The jaw slot of a miniature gripper is open at the sides behind each jaw. This cover closes that opening against dirt. Datum: the axis of a 2.9 mm cross hole through both slot walls; x outward, y back.

- Slot: 6.0 mm wide, with a 0.3 mm chamfer round its mouth at the side; floor at y 2.3 mm, with corners of 0.75 mm radius. Inward of x −1.5 mm the floor steps up to y 0.8 mm.
- Housing side face: x 2.0 mm; the cover may not project.
- The jaw turns about x −1.5, y −5.7 mm, and its heel sweeps a 3.2 mm radius. Inward of the heel the jaw has a hollow waist of 2.1 mm radius, centred on x −1.5, y −0.4 mm when the jaw is shut.
- A sliding fork passes at x −3.7 mm.
- Fits by hand from the side without tools or loose fasteners, and cannot be pushed inward.
- Grease, −35 to 80 °C; 2,000 a year.

Snapping in by hand asks for a material that gives, so the cover is moulded in TPU. Two pegs of 2.8 mm stand 0.6 mm out of its faces. They squeeze through the slot and spring into the cross hole; 0.35 mm chamfers help them in.

A step in the back lies against the side of the raised part of the slot's floor. That stops the cover from being pushed in towards the fork, whatever the pegs do.

The front face lies 2.2 mm ahead of the pegs and leaves 0.3 mm to the jaw's heel. The inner front corner is cut off by 0.8 mm to clear the turning jaw. The outer face stays 0.3 mm inside the housing. The mould parts through the middle of the pegs, with 1° of draft each way, so they need no slides.

The part in build123d (millimetres):

```python
"""Wiper cover. About its pegs, x outward; the mould parts at x = 0."""

import math
from build123d import *

COAT = 0.03  # the housing's slot is cut so much wider, for its hard anodising takes 0.025 of it; the cover has the width before the coat
SLOT_W = 6 + COAT
SLOT_DEPTH = 16
LEDGE_X = 11.5
LEDGE_Y = 14.5
WIPER_X = 13
WIPER_Y = 13.7
WIPER_OUT, WIPER_IN, WIPER_FRONT, WIPER_R, WIPER_EDGE = 1.7, 2.4, 2.2, 0.8, 0.25  # from its pegs
WIPER_DRAFT, WIPER_CORNER, WIPER_PLAY, PEG_D, PEG_H, PEG_LEAD = 1, 0.8, 0.2, 2.8, 0.6, 0.35

back = SLOT_DEPTH - WIPER_Y
with BuildPart() as wiper:
    with BuildSketch(Plane.YZ) as section:
        with Locations(((back - WIPER_FRONT) / 2, 0)):
            RectangleRounded(back + WIPER_FRONT, SLOT_W, WIPER_R)
    extrude(section.sketch, amount=WIPER_OUT, taper=WIPER_DRAFT)
    extrude(section.sketch, amount=-WIPER_IN, taper=WIPER_DRAFT)
    chamfer(wiper.edges().group_by(Axis.X)[-1], WIPER_EDGE)
    with Locations(Location((-WIPER_IN, -WIPER_FRONT, 0), (0, 0, 45))):
        Box(WIPER_CORNER * math.sqrt(2), WIPER_CORNER * math.sqrt(2), 2 * SLOT_W, mode=Mode.SUBTRACT)  # clears the jaw's waist
    with Locations((LEDGE_X - WIPER_X, LEDGE_Y - WIPER_Y - WIPER_PLAY, 0)):
        Box(WIPER_IN, back, 2 * SLOT_W, align=(Align.MAX, Align.MIN, Align.CENTER), mode=Mode.SUBTRACT)  # the step that stops on the ledge
    Cylinder(PEG_D / 2, SLOT_W + 2 * PEG_H)
    chamfer(wiper.edges().group_by(Axis.Z)[0] + wiper.edges().group_by(Axis.Z)[-1], PEG_LEAD)

result = wiper.part
```
